This compound gear is the second reduction in a walking toy's gearbox. All gears are module 0.5 with 20° pressure angle. It turns on a fixed 2 mm steel pin at about 880 rpm, greased.

Positions along the pin start at the right wall; the left wall is at 11.3.

- Driver: a 10-tooth pinion with profile shift +0.35, 11.0 from our pin, from 0.15 to 3.0. Beside it a toothed disc comes within 4.1 of our axis, from 3.0 to 5.2.
- Driven: a 36-tooth wheel with shift -0.35, 11.5 from our pin, from 3.5 to 5.5.
- From 8.0 to 11.0 another wheel's teeth pass 2.3 from our axis.

The reductions are 3.4 in and 3.6 out. When the legs are held, a clutch further on limits the force on the driven wheel's teeth to about 5 N. We need 100,000 a year.

The ratios and centre distances call for 34 teeth in and 10 out. Acetal suits small greased teeth on steel, and moulding makes wheel, pinion and hub in one piece.

The wheel is 2 wide and ends before the neighbouring disc. The pinion is shifted by +0.35, which thickens the roots of its ten teeth. The wheel is shifted by -0.35 to match its driver, so the centre distances stay nominal. With 2 mm of the driven wheel in mesh, 5 N gives roughly 20 N/mm² at the pinion's roots, which acetal bears.

A plain hub carries on to the far wall, so the gear cannot wander out of mesh. It is 3.9 across because another wheel passes 2.3 from the axis. Overall length is 11.0, which leaves 0.3 of end play.

The 2.1 bore runs right through. About 1 mm of material remains between it and the pinion's roots.

The model, in CadQuery:

```python
"""Second gear. The pin lies along z; the right wall is at z = -6.9 and the left wall at z = 4.4."""

import math
import cadquery as cq

RIB_DRAFT = 0.7
PLAY = 0.15  # a side, between mouldings
LEAD_IN = 0.3
IN_GEARS = 0.1
MODULE, SHIFT, BACKLASH = 0.5, 0.35, 0.14
SECOND_T = 34
SMALL_T = 10
CASE_IN = 7.7
GEAR_ROOM = (-6.9, 4.4)
PIN_D = 2
SECOND_X = (-6.75, -4.75)
CLUTCH_X = (-3.4, -1.4)


def tan(degrees):
    return math.tan(math.radians(degrees))


def polar(radius, degrees):
    return radius * math.cos(math.radians(degrees)), radius * math.sin(math.radians(degrees))


def rod(d, z0, z1, draft):
    """A pin of diameter d at z0, narrowing by draft toward z1."""
    return cq.Workplane("XY", origin=(0, 0, z0)).circle(d / 2).extrude(z1 - z0, taper=draft)


def bore(d, mouth, end, lead=LEAD_IN):
    """A hole along z, with a lead-in at its mouth."""
    profile = [(0, mouth - 0.1), (d / 2 + lead + 0.1, mouth - 0.1), (d / 2, mouth + lead), (d / 2, end), (0, end)]
    return cq.Workplane("XZ").polyline(profile).close().revolve(360, (0, 0), (0, 1))


GEARS_TO = GEAR_ROOM[1] - PLAY


def gear(teeth, shift, z0, z1):
    """Involute teeth of 20 degrees, the first on +x."""
    pitch = MODULE * teeth / 2
    base = pitch * math.cos(math.radians(20))
    root = pitch + MODULE * (shift - 1.25)
    tip = pitch + MODULE * (shift + 1 - 0.15 * (shift > 0))
    middle = (max(base, root) + tip) / 2

    def involute(r):
        a = math.acos(min(base / r, 1))
        return math.tan(a) - a

    def half(r):
        thickness = MODULE * (math.pi / 2 + 2 * shift * tan(20)) - BACKLASH / 2
        return math.degrees(thickness / (2 * pitch) + involute(pitch) - involute(r))

    def spot(r, way, k):
        return polar(r, 360 * k / teeth + way * half(r))

    outline = cq.Workplane("XY", origin=(0, 0, z0)).moveTo(*spot(root, -1, 0))
    for k in range(teeth):
        outline = (
            outline.threePointArc(spot(middle, -1, k), spot(tip, -1, k))
            .lineTo(*spot(tip, 1, k))
            .threePointArc(spot(middle, 1, k), spot(root, 1, k))
        )
        if k < teeth - 1:
            outline = outline.lineTo(*spot(root, -1, k + 1))
    return outline.close().extrude(z1 - z0)


z0, z1 = SECOND_X
second = (
    gear(SECOND_T, -SHIFT, z0, z1)
    .union(gear(SMALL_T, SHIFT, z1, CLUTCH_X[1] + 0.5))
    .union(rod(3.9, CLUTCH_X[1] + 0.5, GEARS_TO, draft=RIB_DRAFT))
    .cut(bore(PIN_D + IN_GEARS, z0, CASE_IN))
)

result = second
```
